We need the ring that borders each deck of an eight-tube laboratory rack; three go in a rack, 60,000 a year. Measure from the ring's centre. Tube axes stand at x = ±18.75 and ±56.25, y = ±18.75 mm. The ring's finished inner faces must pass 15.1 to 15.5 mm outside the outermost axes, on all four sides.

Mild steel wires cross it and are welded on. On the upper two decks they sit on the long sides at x = ±2.45, ±35.05 and ±39.95, and on the short sides at y = ±2.45; on the lowest deck they sit on the short sides alone, at y = ±13.5 and ±24. Posts touch the long sides' outer faces at x = ±49.5.

The top ring is also the handhold: the full rack weighs 6.8 N and may be lifted by the middles of the long sides. Any side may take a 10 N knock. Expect steam at 121 °C, -80 °C, water and bleach. The rack stands in a compartment 153 x 85 mm inside.

One closed ring serves all three decks, so there is one bending job. I use 2.7 mm S235 wire, which welds readily to its neighbours, under 0.2 mm of epoxy against water and bleach.

The centre lines lie at x = ±73.1 and y = ±35.6 mm. That puts the bare inner faces 15.5 mm from the outer tube axes, and 15.3 mm once coated. Outside, the ring is 148.9 x 73.9 mm.

A 10 N knock in the middle of a long side, taken as free between its corners, makes 10 x 146.2/4/1.93 = 189 MPa, against a yield of 235. Lifting the full rack puts 3.4 N on each long side, which makes 3.4 x 146.2/4/1.93 = 64 MPa.

All four corners have a 4.5 mm centre-line radius, so one bending tool does them. The inside radius of 3.15 mm is a little over one wire diameter. The bends start at x = ±68.6 and y = ±31.1, beyond every crossing wire and post. The ends meet in a straight run, are butt welded and dressed flush.

CAD program (OpenSCAD, mm):

```openscad
// Frame.

$fn = 96;

HEAVY = 2.7;  // 12 gauge wire, bare
COLUMNS = 4;
OPENING = 31;
PITCH = 37.5;
COLUMN_X = [for (i = [0 : COLUMNS - 1]) (i - (COLUMNS - 1) / 2) * PITCH];
ROW_Y = [-PITCH / 2, PITCH / 2];
FRAME_X = COLUMN_X[COLUMNS - 1] + (OPENING + HEAVY) / 2;  // centre lines
FRAME_Y = ROW_Y[1] + (OPENING + HEAVY) / 2;
CORNER_R = 4.5;  // centre line
eps = 0.01;

module rod(length) {
    cylinder(d = HEAVY, h = length + 2 * eps, center = true);
}

module corner() {
    rotate_extrude(angle = 90)
        translate([CORNER_R, 0])
            circle(d = HEAVY);
}

module frame() {
    for (y = [-FRAME_Y, FRAME_Y])
        translate([0, y, 0])
            rotate([0, 90, 0])
                rod(2 * (FRAME_X - CORNER_R));

    for (x = [-FRAME_X, FRAME_X])
        translate([x, 0, 0])
            rotate([90, 0, 0])
                rod(2 * (FRAME_Y - CORNER_R));

    for (mx = [0, 1], my = [0, 1])
        mirror([mx, 0, 0])
            mirror([0, my, 0])
                translate([FRAME_X - CORNER_R, FRAME_Y - CORNER_R, 0])
                    corner();
}

frame();
```
